Rail for the base of a sideboard, running from a corner leg to a centre leg. Lengths in mm, from the rail's middle and its top edge.

- The legs' faces are 983 apart. Their mortises are 8 wide, 28 deep from the top and take 18 of tenon.
- The rail's faces lie 11 either side of the mortises' centre line, to suit the legs and the corner braces.
- The cabinet floor lies on top and is held by 4 × 50 screws from below, at the middle and 350 to each side, which must enter it by 15. The floor moves across the rail by up to 1.3 from its fitted place with the seasons.
- A corner brace is screwed to the inner face, 61 from the leg and 9 down. Its screw enters 12.
- Load: 80 N, spread out.
- The top edge is 152 above the ground, and 100 must stay free below.
- Four per sideboard, 1200 a year.

The cabinet floor shifts across this rail, so a tight screw hole would strain it. The three screws pass through slots that run across the rail, with 3 mm of travel each way for a movement of 1.3 mm. Their countersunk mouths are 14 mm long and leave 4 mm on each side of the 22 mm thickness.

The height is 35 mm. A 50 mm screw with its head flush underneath then enters the floor by 15 mm, and 117 mm stays free below. With 80 N spread over 983 mm the rail sags about 1.3 mm.

It is planed acacia strip, with tenons 18 mm long. They are 7.9 mm thick and 27.9 mm high, 0.1 mm under the mortise for glue. Their top is flush with the rail, and the shoulder below covers the mortise's end.

Pilots for the corner brace are drilled at both ends, so one rail fits all four places.

CAD program (OpenSCAD, mm):

```openscad
// Long apron.

$fn = 96;

// for 4 mm wood screws
PILOT = 2.8;
CLEAR = 4.5;
SINK = 8;
BLOCK_DEEP = 14;
LEG = 42;
CENTRE_LEG = 40;
BASE_L = 2090;
APRON_H = 35;
APRON_T = 22;
REVEAL = 3;
LONG_APRON = (BASE_L - CENTRE_LEG) / 2 - LEG;
TENON_L = 18;
TENON_T = 8;
TENON_H = 28;
FIT = 0.1;
APRON_SCREW_X = [-350, 0, 350];
SLOT_PLAY = 6; // slots let the bottom swell
BLOCK_T = 18;
BLOCK_SCREW = 78;
LEG_PROUD = LEG - REVEAL - APRON_T;
eps = 0.01;

// A slot with play between its end centres; r1 and r2 differ for a countersink.
module slot(play, h, r1, r2) {
    hull()
        for (s = [-1, 1])
            translate([s * play / 2, 0, 0])
                cylinder(h = h, r1 = r1, r2 = r2);
}

// A countersunk slot, from z = 0 up.
module screw_slot(turn, deep, play = SLOT_PLAY, clear = CLEAR, sink = SINK) {
    rotate(turn)
        translate([0, 0, -eps]) {
            // 45 degree countersink
            slot(play, (sink - clear) / 2 + eps, sink / 2 + eps, clear / 2);
            slot(play, deep + 2 * eps, clear / 2, clear / 2);
        }
}

// At both ends, so that an apron fits any place.
module block_pilots(length) {
    for (s = [-1, 1])
        translate([s * (length / 2 + LEG_PROUD - BLOCK_SCREW), APRON_T / 2 + eps, -BLOCK_T / 2])
            rotate([90, 0, 0])
                cylinder(h = BLOCK_DEEP + eps, d = PILOT);
}

// A block centred in x and y, with its top at z = 0.
module hanging_block(size) {
    translate([-size[0] / 2, -size[1] / 2, -size[2]])
        cube(size);
}

// The top edge is at z = 0; +y is inside.
module apron(length) {
    difference() {
        union() {
            hanging_block([length, APRON_T, APRON_H]);
            // tenons
            hanging_block([length + 2 * TENON_L, TENON_T - FIT, TENON_H - FIT]);
        }
        block_pilots(length);
    }
}

difference() {
    apron(LONG_APRON);
    for (x = APRON_SCREW_X)
        translate([x, 0, -APRON_H])
            screw_slot(90, APRON_H);
}
```
